Cover a robot's outer arm: 600 a year, class 5 cleanroom, wiped down often, with 200 V leads inside. Datum: elbow axis, frame underside z = 0, nose toward -x.

- Frame rim at z = 74: ends of 58.7 mm radius round x = 0 and -287, sides bowed to y = ±75.2. M4 threads at (-211, ±62) and (22, ±43). Foam seal, 2 mm, squeezed to 1.3.
- Inside: a motor to z = 163 at x = -135 to -75, y = -61.5; a bracket to z = 186 at x = -34 to -4, y = 38.
- At x = -275 a shaft passes with a 40 mm stop on it, whose screw head reaches 21.2 mm from the shaft's axis. A bellows cuff, 50 mm bore, 13 long, is clamped on from z = 175.
- Connector panel, 65 wide: underside level at z = 214 from x = 37 to -92, then 80 mm down at 17°. Tapping screws 14 and 73 mm down the slope, y = ±28.5. A 61 x 37 mm plug, centred on the elbow axis, passes under it, and four 7 mm hexagon posts at (±26, ±17) rise from the bracket to carry it. It seals on the cover with 3 mm foam, squeezed to 2.

A closed, smooth shell of this size is best moulded. ABS V0 wipes clean and resists flame near the 200 V leads. The wall is 2.5 mm, and so is that of the cone round the shaft: with an inside 1.7 mm smaller in radius the cone would be 4.2 mm thick, and would show sink marks. Its foot still would: the R4 blend has no round inside to match, and makes the wall 4.5 mm thick on the elbow side. The inside needs a radius of 6.5 mm there before the mould is cut. The four 6.5 mm bosses for the slanted screws are moulded solid and will sink too, but the connector panel hides the marks.

Everything opens along one vertical pull, so a two-plate mould will do. The sides have just over 1° of draft. The frame's screws sit at the foot of four grooves that are open upward and outward. Under each, an 8 mm pad, 1.3 mm high, sets the seal's squeeze.

The roof lies 2 mm under the connector panel and follows its 17° slope. A 44 mm wide window lets the plug and the posts through. The slanted screws don't lie along the pull, so their pilot holes are drilled in a jig afterwards, into moulded bosses.

Round the shaft stands a neck 50 mm across, from z = 175 to 187, for the cuff. Its 45 mm bore clears the 40 mm stop by 2.5 mm, and the stop's screw head by 1.3 mm. A cone, blended in with R4, carries it.

CAD program (CadQuery, mm):

```python
"""Upper cover."""

import math
import cadquery as cq

OUTER_LENGTH = 275
MOULD_SLOPE = math.tan(math.radians(1))
CLEARANCE = {3: 3.4, 4: 4.5, 5: 5.5, 6: 6.6, 8: 9}


def both_sides(*points):
    return [(x, side * y) for x, y in points for side in (1, -1)]


QUILL_AT = (-OUTER_LENGTH, 0)
NOSE_X, END_R, BELLY = -287, 60.5, 77  # the plan: two round ends and bowed sides
FRAME_H = 74
COVER_SCREWS = both_sides((-211, 62), (22, 43))
SEAL_FITTED = 1.3
COVER_Z, COVER_INSET, COVER_WALL, COVER_EDGE = FRAME_H + SEAL_FITTED, 4.8, 2.5, 2
ROOF_Z, ROOF_BREAK, ROOF_ANGLE, ROOF_BLEND = 212, -92, 17, 8
ROOF_ROWS = [(70, 0, 32, 50, 19, 54, 43), (0, 0, 32, 52, 21, 58, 43), (ROOF_BREAK, 0, 32, 56, 24, 68, 43), (-215, 0, 37, 66, 30, 76, 43), (-328, 0, 42, 71, 30, 81, 43), (-360, 15, 43, 72, 30, 82, 43)]
GROOVE_R, GROOVE_FLOOR, GROOVE_WAYS, PAD_D = 6.5, 3, (97, -97, 63, -63), 8
NECK_D, NECK_Z, NECK_CONE, NECK_ANGLE, NECK_BLEND = 50, (175, 187), 58, 11, 4
WINDOW_BACK, WINDOW_SLOPE, WINDOW_W, WINDOW_R = 31, 66, 44, 4  # one opening under the whole connector panel
USER_LIFT = 2
SLOPE_SCREWS = both_sides((-14, 28.5), (-73, 28.5))
TAPPING_PILOT, TAPPING_DEPTH, TAPPING_BOSS, TAPPING_PAD = 2.3, 8.5, 6.5, 5


def tapered(*levels):
    """A drafted solid between outlines at two or more heights."""
    return cq.Solid.makeLoft([outline.val().moved(cq.Location((0, 0, z))) for z, outline in levels], True)


def rounded(size, corner, at=(0, 0), grow=0):
    return cq.Workplane("XY").center(*at).rect(size[0] - 2 * corner, size[1] - 2 * corner).offset2D(corner + grow)


def slot(radius, length):
    """A slot whose first end is centred on the origin."""
    return cq.Workplane("XY").center(length / 2, 0).slot2D(length + 2 * radius, 2 * radius)


def outer_plan(inset):
    """The outer arm seen from above: a round nose and tail, joined by two bowed sides."""
    half, sag, r = -NOSE_X / 2, BELLY - END_R, END_R - inset
    sin = 2 * sag * half / (half ** 2 + sag ** 2)
    nose, tail = (NOSE_X - r * sin, r * math.sqrt(1 - sin * sin)), (r * sin, r * math.sqrt(1 - sin * sin))
    return (
        cq.Workplane("XY")
        .moveTo(*nose)
        .threePointArc((-half, BELLY - inset), tail)
        .threePointArc((r, 0), (tail[0], -tail[1]))
        .threePointArc((-half, inset - BELLY), (nose[0], -nose[1]))
        .threePointArc((NOSE_X - r, 0), nose)
        .close()
    )


SLOPE = cq.Location((ROOF_BREAK, 0, ROOF_Z), (0, 1, 0), -ROOF_ANGLE)
PANEL_SLOPE = cq.Location((0, 0, USER_LIFT)) * SLOPE


def roof_height(x):
    return ROOF_Z - max(ROOF_BREAK - x, 0) * math.tan(math.radians(ROOF_ANGLE))


def roof(inset):
    """All that lies under the cover's level top, its slope and the two facets along each side."""
    sections = []
    for x, dip, top, knee, knee_drop, eave, eave_drop in ROOF_ROWS:
        z = roof_height(x) - dip
        half = [(top, z), (knee, z - knee_drop), (2 * eave - knee, z + knee_drop - 2 * eave_drop), (100, 0)]
        lean = [math.atan2(a[1] - b[1], b[0] - a[0]) for a, b in zip([(0, z), *half], half)]
        for k, (a, b) in enumerate(zip(lean, lean[1:])):
            reach = inset / math.cos((b - a) / 2)
            half[k] = (half[k][0] - reach * math.sin((a + b) / 2), half[k][1] - reach * math.cos((a + b) / 2))
        points = [cq.Vector(x, y, z) for y, z in half] + [cq.Vector(x, -y, z) for y, z in half[::-1]]
        section = cq.Face.makeFromWires(cq.Wire.makePolygon(points, close=True))
        upper = sorted(section.Vertices(), key=lambda v: v.Center().z)[-4:]
        sections.append(section.fillet2D(ROOF_BLEND - inset, upper).outerWire())
    return cq.Solid.makeLoft(sections, True)


def screw_grooves(points, ways, radius, z0, z1):
    """Recesses that run along z from each screw's seat at z0, open toward the outside."""
    groove = tapered((z0, slot(radius, 20)), (z1, slot(radius + abs(z1 - z0) * MOULD_SLOPE / 1.5, 20)))
    return [groove.moved(cq.Location((x, y, 0), (0, 0, 1), way)) for (x, y), way in zip(points, ways)]


def cover_body(inset):
    """The cover's outside, or with its wall's thickness the room in it."""
    top, low = ROOF_Z + 5, 120
    # The cone's inside is set in so far that its wall is no thicker than the rest, but for the blend at its foot
    neck, cone, (shoulder, end) = NECK_D / 2 - inset, NECK_CONE / 2 - inset * math.tan(math.radians(45 - NECK_ANGLE / 2)), NECK_Z
    body = cq.Workplane(
        obj=tapered((COVER_Z, outer_plan(COVER_INSET + inset)), (top, outer_plan(COVER_INSET + inset + (top - COVER_Z) * MOULD_SLOPE * 1.2)))
    ).intersect(cq.Workplane(obj=roof(inset)))
    if not inset:
        body = (
            body.faces()
            .filter(lambda f: abs(f.normalAt().z) < 0.1)
            .edges()
            .filter(lambda e: e.BoundingBox().zmin > COVER_Z + 1)
            .fillet(COVER_EDGE)
        )
    step = shoulder - inset
    body = body.union(
        cq.Workplane("XZ", origin=(*QUILL_AT, 0))
        .polyline([
            (0, low),
            (cone + (step - low) * math.tan(math.radians(NECK_ANGLE)), low),
            (cone, step),
            (neck + (end - step) * MOULD_SLOPE * bool(inset), step),
            (neck - (end - step) * MOULD_SLOPE * (not inset), end),
            (0, end),
        ])
        .close()
        .revolve(360, (0, 0, 0), (0, 1, 0))
    )
    if not inset:
        x, y = QUILL_AT
        reach = 0.7 * NECK_CONE
        foot = cq.selectors.BoxSelector((x - reach, y - reach, low), (x + reach, y + reach, shoulder - 1), boundingbox=True)
        body = body.edges(foot).fillet(NECK_BLEND)
    for groove in screw_grooves(COVER_SCREWS, GROOVE_WAYS, GROOVE_R + inset, COVER_Z + GROOVE_FLOOR - 4 * bool(inset), top):
        body = body.cut(cq.Workplane(obj=groove))
    return body


def cover_window():
    front = (SLOPE * cq.Location((-WINDOW_SLOPE, 0, 0))).toTuple()[0][0]
    return cq.Workplane(
        obj=tapered(*[(z, rounded((WINDOW_BACK - front, WINDOW_W), WINDOW_R, ((WINDOW_BACK + front) / 2, 0), grow)) for z, grow in ((ROOF_Z - 40, 0.6), (ROOF_Z + 1, 0))])
    )


def cover_room():
    """The room in the cover, less the bosses for the connector panel's screws."""
    room = cover_body(COVER_WALL)
    for x, y in SLOPE_SCREWS:
        cx, cy, cz = (PANEL_SLOPE * cq.Location((x, y, -TAPPING_DEPTH / 2))).toTuple()[0]
        boss = cq.Solid.makeCone(TAPPING_BOSS / 2, TAPPING_BOSS / 2 + 0.2, 12, cq.Vector(cx, cy, cz - TAPPING_DEPTH / 2 - 1.5))
        room = room.cut(cq.Workplane(obj=boss))
    return room


def slope_pads():
    """They stand up to the connector panel, and so set the squeeze of its gasket."""
    above_panel = cq.Workplane(cq.Plane(PANEL_SLOPE)).rect(200, 100).extrude(20)
    pads = []
    for x, y in SLOPE_SCREWS:
        cx, cy, cz = (PANEL_SLOPE * cq.Location((x, y, 0))).toTuple()[0]
        pad = cq.Solid.makeCone(TAPPING_PAD / 2 + 0.1, TAPPING_PAD / 2 - 0.1, 4 * USER_LIFT, cq.Vector(cx, cy, cz - 2 * USER_LIFT))
        pads.append(cq.Workplane(obj=pad).cut(above_panel))
    return pads


def cover_moulding():
    cover = cover_body(0)
    for pad in slope_pads():
        cover = cover.union(pad)
    cover = cover.cut(cover_room()).cut(cover_window())
    screws = cq.Workplane("XY", origin=(0, 0, FRAME_H)).pushPoints(COVER_SCREWS)
    cover = cover.union(screws.circle(PAD_D / 2).extrude(SEAL_FITTED))  # pads set the gasket's squeeze
    holes = cq.Workplane("XY", origin=(0, 0, FRAME_H)).pushPoints(COVER_SCREWS)
    return cover.cut(holes.circle(CLEARANCE[4] / 2).extrude(SEAL_FITTED + GROOVE_FLOOR))


pilots = (
    cq.Workplane(cq.Plane(PANEL_SLOPE))
    .pushPoints(SLOPE_SCREWS)
    .circle(TAPPING_PILOT / 2)
    .extrude(-TAPPING_DEPTH)
)

result = cover_moulding().cut(pilots)
```
